A small two-cylinder engine hangs behind a drone's firewall on four rubber buffers. Four posts set its distance.

- Datum: the firewall's rear face. The post fills the 48.5 mm from there to a 1.5 mm tether eye, against which the buffer sits.
- The firewall is 6 mm birch plywood. An M5 screw, with a 15 mm washer under its head, comes through a 5.5 mm hole in it and reaches 9 mm into the post. The buffer's M5 stud reaches 8.5 mm into the other end. Both are on the post's axis.
- The engine's plate lies 65 mm from the datum. There each post takes about 46 N sideways, from engine torque and weight at 3.8 g, and up to 55 N along its axis from the engine's overhang. Propeller thrust adds 30 N of push.
- Constant vibration, oil and petrol.
- Four to an aircraft, 240 a year.

Each post is a short column with a thread in each end and a foot at the firewall, so it is turned in one from 20 mm bright 6061 bar: faced to 48.5 mm, turned down to 14 mm behind a foot 4 mm thick, chamfered 0.5 mm at the buffer's end, drilled and tapped M5 from both ends.

The sideways load bends it most at the firewall: 46 N × 65 mm = 3.0 N·m. Just behind the foot it is still 2.8 N·m. With the thread's hole taken out, the column's section modulus is 265 mm³, so the stress is 11 MPa.

The width at the firewall matters more, for the joint. A plain 14 mm post with chamfered ends would bear there in a ring, 13 mm outside and 5.5 mm inside. Such a ring starts to gape when the moment exceeds its clamping force times 1.92 mm, so the screw would have to hold about 3,000 / 1.92 = 1,560 N, plus the 55 N pull, to keep the face shut. So clamped and bent, the post's heel would press the plywood at about 29 MPa, and birch plywood bears only some 10 MPa across its face.

The foot is therefore 20 mm across, with no chamfer where it meets the plywood, so that it bears on its full width. Its ring gapes only when the moment exceeds the clamping force times 2.69 mm, so the screw needs to hold 3,000 / 2.69 + 55 = 1,170 N. It is tightened to 1.3 N·m, which gives about 1,300 N, and heel and washer then each press at under 9 MPa. The 5 N·m that is usual for M5 would crush the wood. The lower left post's foot laps 1.8 mm over the throttle rod's hole, which leaves the rod free; the engine's weight bends that post away from the hole.

The threads are 12 mm deep, so the 9 mm screw and the 8.5 mm stud both clamp before they reach the end. Solid metal remains between the two holes.

The model, in FreeCAD:

```python
"""Engine standoff."""

import FreeCAD as App
import Part
from FreeCAD import Vector

PLY_THICK = 6
FIREWALL_Y = 510  # its front face
BUFFER_H = 15
ENGINE_Y = 581
STANDOFF_D, STANDOFF_THREAD = 14, 12
STANDOFF_FOOT = (20, 4)  # diameter and thickness; it spreads the load on the plywood
TETHER_T = 1.5
STANDOFF_L = ENGINE_Y - BUFFER_H - TETHER_T - FIREWALL_Y - PLY_THICK


def turned(profile):
    """A round piece from its half section: (radius, place along the axis)."""
    points = [Vector(x, 0, z) for x, z in profile]
    face = Part.Face(Part.makePolygon(points + points[:1]))
    return face.revolve(Vector(0, 0, 0), Vector(0, 0, 1), 360)


PITCH = {3: 0.5, 4: 0.7, 5: 0.8, 6: 1}


def tapped_hole(d, depth):
    """A blind thread below z = 0, with its tap drill four pitches deeper."""
    core, floor = (d - PITCH[d]) / 2, -depth - 4 * PITCH[d]
    return turned([(0, 0), (d / 2, 0), (d / 2, -depth), (core, -depth), (core, floor), (0, floor - 0.6 * core)])


r, lead = STANDOFF_D / 2, 0.5
foot_r, foot_t = STANDOFF_FOOT[0] / 2, STANDOFF_FOOT[1]
# The foot stands on the firewall at z = 0, without a chamfer there
post = turned([(0, 0), (foot_r, 0), (foot_r, foot_t), (r, foot_t), (r, STANDOFF_L - lead), (r - lead, STANDOFF_L), (0, STANDOFF_L)])
hole = tapped_hole(5, STANDOFF_THREAD)
post = post.cut(hole.translated(Vector(0, 0, STANDOFF_L)))
post = post.cut(hole.rotated(Vector(0, 0, 0), Vector(1, 0, 0), 180))

result = post
Part.show(result)
```
